- Floating ring that closes an oil reservoir and keeps it under slight pressure in any attitude.
- Slides in a hard-anodised 60 mm bore and on a 19.96 mm tube of bare 6061-T6 along the same axis.
- Free length: 48 mm, from screw heads on the oil side to a 28 mm shoulder on the tube.
- It must sweep at least 70 cm³.
- Spring on the dry side: 54 mm outside, 47.6 inside, up to 200 N.
- Oil works at 0.4 to 0.8 bar, so drag must be small; against the shoulder it can reach 2 bar; no oil may pass to the dry side.
- One per product, 300 a year.

The ring between bore and tube has 2,513 mm², so 70 cm³ takes 28 mm of the 48. That leaves 20 mm for the piston; at 16 mm long it moves 32 and sweeps 80 cm³.

A thin disc would tilt and jam, so the length goes where it guides best: a 26 mm hub runs the full 16 mm along the tube, with 0.1 mm of play, and its end meets the tube's shoulder. The rim is only 7 mm thick. A 47 mm step behind it centres the spring.

Working pressure is under 1 bar, so the two 2 mm O-rings are squeezed by only about an eighth, which keeps drag low. Both sit in the rim, at the same height.

Loads are light: even 2 bar on the ring is only 500 N. The piece is turned from 6061-T6, with rim, bore and both grooves in one chucking, so the two sliding fits share an axis. Left bare, it suits the hard-anodised bore but not the tube: bare aluminium galls on bare aluminium, and a scored tube would let oil past the inner O-ring. So the tube's designer is asked for 0.04 mm of hard anodise along the whole 48 mm that the piston can cover. Half of it grows outward; turned to 19.92 mm first, the tube still ends at 19.96, and the piston's 20.06 mm bore keeps its 0.1 mm of play. Without that coat on the tube, the pair isn't fit to run.

The part in build123d (millimetres):

```python
"""Reservoir piston."""

import math
from collections import namedtuple
from build123d import *

Holes = namedtuple("Holes", "spots way cuts")  # mouths, the way into the metal, and the cuts from the mouth
Turned = namedtuple("Turned", "outside inside grooves recesses threads front rear", defaults=[()] * 6)
PZ = (0, 0, 1)
NZ = (0, 0, -1)
DRILL_POINT, LEAD_ANGLE, SEAT_ANGLE = 118, 30, 12
TANK_D = 60
POINT = math.tan(math.radians(90 - DRILL_POINT / 2))  # height of a drill's point for each mm of radius
TUBE_D = 20
FLOAT_L = 16
FLOAT_WEB = 7
FLOAT_GROOVE = (2.2, 4.85)
FLOAT = Turned(outside=[(TANK_D - 0.1, FLOAT_WEB, 0.5), (47, FLOAT_WEB + 2, 0.5), (26, FLOAT_L, 0.5)], inside=[(TUBE_D + 0.06, FLOAT_L, 0.4)],
               grooves=[(TANK_D - 3.5, *FLOAT_GROOVE)], recesses=[(TUBE_D + 3.45, *FLOAT_GROOVE)])  # 12% squeeze, for little drag


def spun(points):
    """A solid of revolution about z from (diameter, z) points."""
    return Solid.revolve(Face(Wire.make_polygon([(d / 2, 0, z) for d, z in points])), 360, Axis.Z)


def cutter(cut):
    if cut.tool == "sink":
        return spun([(0, cut.depth), (cut.d, cut.depth), (0, cut.depth + cut.d / 2)] if cut.d < 10 else
                    [(0, cut.depth), (cut.d, cut.depth), (cut.d - 4, cut.depth + 2), (0, cut.depth + 2)])
    if cut.tool == "lead":
        end = cut.depth + 1.5 / math.tan(math.radians(LEAD_ANGLE))
        return spun([(0, cut.depth), (cut.d, cut.depth), (cut.d - 3, end), (0, end)])
    if cut.tool == "seat":
        knee, end = cut.d - 2 * cut.length * math.tan(math.radians(SEAT_ANGLE)), cut.depth + cut.length
        return spun([(0, cut.depth), (cut.d, cut.depth), (knee, end), (knee - 3, end + 1.5), (0, end + 1.5)])
    tip = POINT * cut.d / 2 if cut.tool == "drill" else 0
    return spun([(0, 0), (cut.d, 0), (cut.d, cut.depth), (0, cut.depth + tip)])


def sink_holes(table):
    """Cuts every hole of a table out of the part that is being built."""
    for holes in table.values():
        first, *more = [cutter(cut) for cut in holes.cuts]
        tool = first.fuse(*more).clean() if more else first
        add([Plane(spot, z_dir=holes.way) * tool for spot in holes.spots], mode=Mode.SUBTRACT)


def stepped(steps, inside=False):
    """The (diameter, z) corners of a stepped profile from z = 0, with its outer edges chamfered."""
    way, points, start = -1 if inside else 1, [], 0
    for k, (d, end, edge) in enumerate(steps):
        before, after = (0 <= j < len(steps) and way * steps[j][0] > way * d for j in (k - 1, k + 1))
        height, run = edge if isinstance(edge, tuple) else (edge, edge)
        back = d - way * 2 * height
        points += [(d, start)] if before or not edge else [(back, start), (d, start + run)]
        points += [(d, end)] if after or not edge else [(d, end - run), (back, end)]
        start = end
    return list(dict.fromkeys(points))


def length(piece):
    return piece.outside[-1][1]


def turn(piece):
    """Adds a turned piece to the part that is being built: blank, bore, grooves, then the holes in its ends."""
    end = length(piece)
    add(spun([(0, 0), *stepped(piece.outside), (0, end)]))
    if piece.inside:
        add(spun([(0, 0), *stepped(piece.inside, inside=True), (0, end)]), mode=Mode.SUBTRACT)
    for d, start, stop in piece.grooves:
        add(spun([(d, start), (d + 30, start), (d + 30, stop), (d, stop)]), mode=Mode.SUBTRACT)
    for d, start, stop in piece.recesses:
        add(spun([(0, start), (d, start), (d, stop), (0, stop)]), mode=Mode.SUBTRACT)
    ends = {"front": Holes([(0, 0, 0)], PZ, piece.front), "rear": Holes([(0, 0, end)], NZ, piece.rear)}
    sink_holes({name: holes for name, holes in ends.items() if holes.cuts})


piece = FLOAT

with BuildPart() as part:
    turn(piece)

result = part.part
```
